The lift of a transport robot has two rocking shafts, front and rear, that carry its levers. Make one design serve both; we need 3,000 a year.

Measure from the shaft's middle. Lined bushes of 30 mm bore and 16 length carry the ends, their flange faces 168 either side. Levers 20 mm thick sit centred at −132 and +132, and on the front shaft also at +52. Their hubs are 68 across and the shape of their bores is yours to choose. The levers must keep their angle to each other without play, stay where they are along the shaft, and come off for repair.

The shaft rocks through 60°. A rod pushes the lever at +52 with 13 kN at a 60 mm arm. That torque leaves through the outer levers, up to two thirds of it through one.

Keys for three levers would each need a slot cut in line with the others. Bright hexagon bar, 36 across flats, gives the angle along the whole length as bought, and a slit lever clamped on it has no play.

The rod's push bends the shaft with 13 × 125 × 229 / 354 = 1.05 kN m. On 4.9 cm³ that is about 215 MPa. The torque, at most 520 N m to one end, adds about 57 MPa of shear, taken on the inscribed circle. The steel is 42CrMo4.

Journals of 29.96 are turned on both ends, and the hexagon stops 0.2 short of each bush flange, which sets the end play. The total length is 376. A dimple 8.5 wide at each lever's place gives a set screw its position. The rear shaft has the middle dimple too and leaves it unused. The finish is black oxide.

CAD program (CadQuery, mm):

```python
"""Cross shaft."""

import math
import cadquery as cq

SHAFT_AF = 36
JOURNAL = 30
CRANK_X = 122
LEVER_X = 42
CRANK_T = 20
RUN_FIT = 0.04
END_PLAY = 0.2
BLOCK_X = 170
HEX_LEAD = 39
DIMPLE = (8.5, 1.5)


def tan(angle):
    return math.tan(math.radians(angle))


def turned(points, plane="XZ"):
    """The solid of revolution of a half section (r, z)."""
    return cq.Workplane(plane).polyline(points).close().revolve(360, (0, 0, 0), (0, 1, 0))


HEX_HALF, SHAFT_HALF = BLOCK_X - 2 - END_PLAY, BLOCK_X + 18
LEVER_SEATS = (-CRANK_X - CRANK_T / 2, LEVER_X + CRANK_T / 2, CRANK_X + CRANK_T / 2)

run, lead = (JOURNAL - RUN_FIT) / 2, HEX_LEAD / 2
half = [(0, SHAFT_HALF), (run - 1, SHAFT_HALF), (run, SHAFT_HALF - 1), (run, HEX_HALF), (lead, HEX_HALF), (lead + 3, HEX_HALF - 3)]
shaft = (
    cq.Workplane("XY")
    .polygon(6, SHAFT_AF / math.cos(math.radians(30)))
    .extrude(SHAFT_HALF, both=True)
    .intersect(turned([*half, *[(r, -z) for r, z in half[::-1]]]))
)

r, depth = DIMPLE[0] / 2, DIMPLE[1]
dimple = turned([(0, 0), (r, 0), (r, -depth), (0, -depth - r * tan(31))], "XY")
for z in LEVER_SEATS:  # each lever's set screw finds its place in a dimple
    shaft = shaft.cut(dimple.translate((0, SHAFT_AF / 2, z)))

result = shaft
```
